- Closes the cable housing of a robot base and carries its plug-in connections.
- Datum: the centre of the housing's opening, 320 × 130 mm, in a flat face 410 mm wide and 235 mm high. Seen from outside, x runs to the left and y down.
- Housing threads: M6 at x = ±60 and ±175, y = ±80. A foam seal round the opening stands 2 mm proud and must be pressed flush.
- Three sockets at x = −115, −40 and 40: body 50 mm, four M4 screws on a 49.2 mm square. The screws go in from the front, without loose nuts.
- One M12 air coupling at x = 105, with a nut behind.
- One pressed-in M6 earth stud at (62, −46).
- Carton dust and damp wiping; cables are held behind the panel.
- 100 a year.

Everything here is a hole in a flat sheet, so the panel is laser cut from DC01 steel, then tapped and painted.

The thickness is 4 mm because the sockets screw straight into the sheet: an M4 thread of 0.7 mm pitch gets 5.7 turns. It also keeps the panel flat between its eight screws while it presses the foam.

The outline is 380 × 190 mm, 30 mm beyond the opening on every side. That rim covers the seal and leaves metal around the 6.6 mm screw holes outside it. The socket holes are 51 mm, 1 mm over the bodies, since the M4 screws locate them. The air coupling gets 12.5 mm.

Corners are rounded to 8 mm and the outer edges are broken by 0.5 mm, for the paint and for hands.

The model, in CadQuery:

```python
"""Connector panel."""

import cadquery as cq

CLEAR = {3: 3.4, 4: 4.5, 5: 5.5, 6: 6.6, 8: 9, 10: 11, 12: 13.5, 16: 17.5, 20: 22}

EDGE_BREAK = 0.5
PANEL = (380, 190)
PANEL_T = 4
PANEL_SCREWS = [(x, y) for x in (-175, -60, 60, 175) for y in (-80, 80)]
SOCKET_AT = (-115, -40, 40)
SOCKET_D = 50
SOCKET_HOLES = 49.2
AIR_AT = 105
AIR_THREAD = 12
SOCKET_SCREWS = [(sx * SOCKET_HOLES / 2, sy * SOCKET_HOLES / 2) for sx in (-1, 1) for sy in (-1, 1)]
PANEL_EARTH = (62, -46)

result = (
    cq.Workplane("XY")
    .box(*PANEL, PANEL_T, centered=(True, True, False))
    .edges("|Z").fillet(8)
    .faces("<Z or >Z").edges().chamfer(EDGE_BREAK)
    .faces(">Z").workplane(origin=(0, 0, 0)).tag("front")
    .pushPoints(PANEL_SCREWS).hole(CLEAR[6])
    .workplaneFromTagged("front")
    .pushPoints([(x, 0) for x in SOCKET_AT]).hole(SOCKET_D + 1)
    .workplaneFromTagged("front")
    .pushPoints([(AIR_AT, 0)]).hole(AIR_THREAD + 0.5)
    .workplaneFromTagged("front")
    .pushPoints([(at + x, y) for at in SOCKET_AT for x, y in SOCKET_SCREWS]).hole(4)
    .workplaneFromTagged("front")
    .pushPoints([PANEL_EARTH]).hole(6)
)
```
